A small robot joint needs a hollow motor shaft, 180 a year, that turns at up to 3000 rpm round a wire tube of 8 mm outside diameter and drives a 100:1 gear with about 0.3 N m at most. Counted from the front face of the gear's wave generator, its neighbours are that generator (14 mm bore, with a flat) from 0 to 4 mm, ball bearings 15 × 21 × 4 mm at 6 to 10 and 21.5 to 25.5 mm, a magnet rotor of 18 mm bore at 13.5 to 19.5 mm, a brake disc (14 mm bore, with a flat) at 26 to 29.9 mm, and an encoder disc of 14 mm bore up to 32.4 mm. The gear's grease must not creep along the tube to brake and encoder.

Torque hardly loads this shaft; room and running true decide it. The bore is 10 mm, which leaves 1 mm all round the wire tube, and the walls at the ends are 2 mm thick, or 0.9 mm where the front flat passes the seal's pocket. Steel C45 keeps such thin walls stiff and can be ground.

The diameters rise toward the middle, so everything slides on from its own end: 14 mm for generator and discs, 15 mm for the bearings, 18 mm for the rotor. A 20 mm collar stops the rotor. The shoulders behind the bearings are 16.6 mm, low enough to touch only the inner rings.

A flat at each end, 6.4 mm from the axis, carries the torque into generator and brake disc, so it doesn't rest on glue alone.

In the front end a pocket 11 mm across and 2.5 mm deep takes a small lip seal that runs on the wire tube and keeps the grease in the gear. The shaft is turned in two chuckings, and both bearing seats are ground in one holding.

CAD program (OpenSCAD, mm):

```openscad
// Wrist rotor shaft. The front face of the gear's wave generator lies at z = -16; from there the shaft runs back, toward -z, to z = -48.4.

$fn = 96;
eps = 0.01;

BOND = 0.04;
INNER_FIT = 0.01;

// The joint's axis is z, the output faces +z, and z = 0 is the end face of the housing that it slides into.
roller = [20, 36, 8];  // crossed roller bearing: bore, outside, width
gear = [35.6, 38, 4.5, 11];  // pitch circle, pilot, circular spline's width, cup's length
motor = [38, 6, 3, 24.5, 18];  // outside, stack, end winding, stator's bore, rotor's bore
ball = [15, 21, 4];  // rotor bearings: bore, outside, width
plate = 2.5;  // rear plate
lip = 1;  // of that plate, behind its bearing
brake_t = 7;

ROLLER_FRONT = -1;
PILOT = 1;
BALL_LIP = 1;
COIL_ROOM = 0.5;
SHAFT_BORE = 10;
SHAFT_SEAT = 14;
SHAFT_SHOULDER = 16.6;
SHAFT_FLAT = 6.4;  // flats: from the axis; they drive the wave generator and the brake's disc
TUBE_D = 8;
SHAFT_SEAL = [TUBE_D, 11, 2.5];  // in the rotor shaft's nose, on the wire tube; with the sealed rotor bearings it keeps the gear's grease from brake and encoder
BRAKE_SEAT = 0.8;
ENCODER_T = 2;
RING_GAP = 0.3;
MAGNET_RING_GAP = 1.5;
POST_H = 3.5;
CHAMFER = 0.3;

// Stations along the axis
roller_back = ROLLER_FRONT - roller[2];
cup_back = roller_back - gear[3];
spline_front = cup_back + gear[2];
nose = spline_front - 0.5;
ball_front = cup_back - PILOT - BALL_LIP;
wall_back = ball_front - ball[2];
stack_front = wall_back - COIL_ROOM - motor[2];
stack_back = stack_front - motor[1];
plate_front = stack_back - motor[2] - COIL_ROOM - PILOT;
plate_back = plate_front - plate;
rear_ball = plate_back + lip;
brake_front = plate_back + BRAKE_SEAT;
brake_back = brake_front - brake_t;
hub_front = brake_front - RING_GAP;
board_front = brake_back - POST_H;
shaft_end = board_front + MAGNET_RING_GAP + ENCODER_T + RING_GAP;
rear = rear_ball + ball[2];

// Diameters
rotor = motor[4] - BOND;
end = SHAFT_SEAT - BOND;
ball_seat = ball[0] + INNER_FIT;
seal = SHAFT_SEAL[1];
deep = SHAFT_SEAL[2];

// A round piece, from the corners (diameter, z) of its half section.
module turned(corners) {
    rotate_extrude()
        polygon([for (c = corners) [c[0] / 2, c[1]]]);
}

// Cutter for a flat, from z = 0 up.
module flat(long) {
    translate([SHAFT_FLAT, -SHAFT_SEAT / 2, 0])
        cube([2, SHAFT_SEAT, long + eps]);
}

difference() {
    turned([
        [SHAFT_BORE, nose - deep],
        [seal, nose - deep],
        [seal, nose - CHAMFER],
        [seal + 2 * CHAMFER, nose],
        [end - 2 * CHAMFER, nose],
        [end, nose - CHAMFER],
        [end, cup_back],
        [ball_seat, cup_back],
        [ball_seat, wall_back],
        [SHAFT_SHOULDER, wall_back],
        [SHAFT_SHOULDER, stack_front + 1.5],
        [motor[4] + 2, stack_front + 1.5],
        [motor[4] + 2, stack_front],
        [rotor, stack_front],
        [rotor, stack_back + CHAMFER],
        [rotor - 2 * CHAMFER, stack_back],
        [SHAFT_SHOULDER, stack_back],
        [SHAFT_SHOULDER, rear],
        [ball_seat, rear],
        [ball_seat, hub_front],
        [end, hub_front],
        [end, shaft_end + CHAMFER],
        [end - 2 * CHAMFER, shaft_end],
        [SHAFT_BORE, shaft_end]
    ]);

    translate([0, 0, cup_back])
        flat(nose - cup_back);
    translate([0, 0, hub_front])
        mirror([0, 0, 1])
            flat(hub_front - shaft_end);
}
```
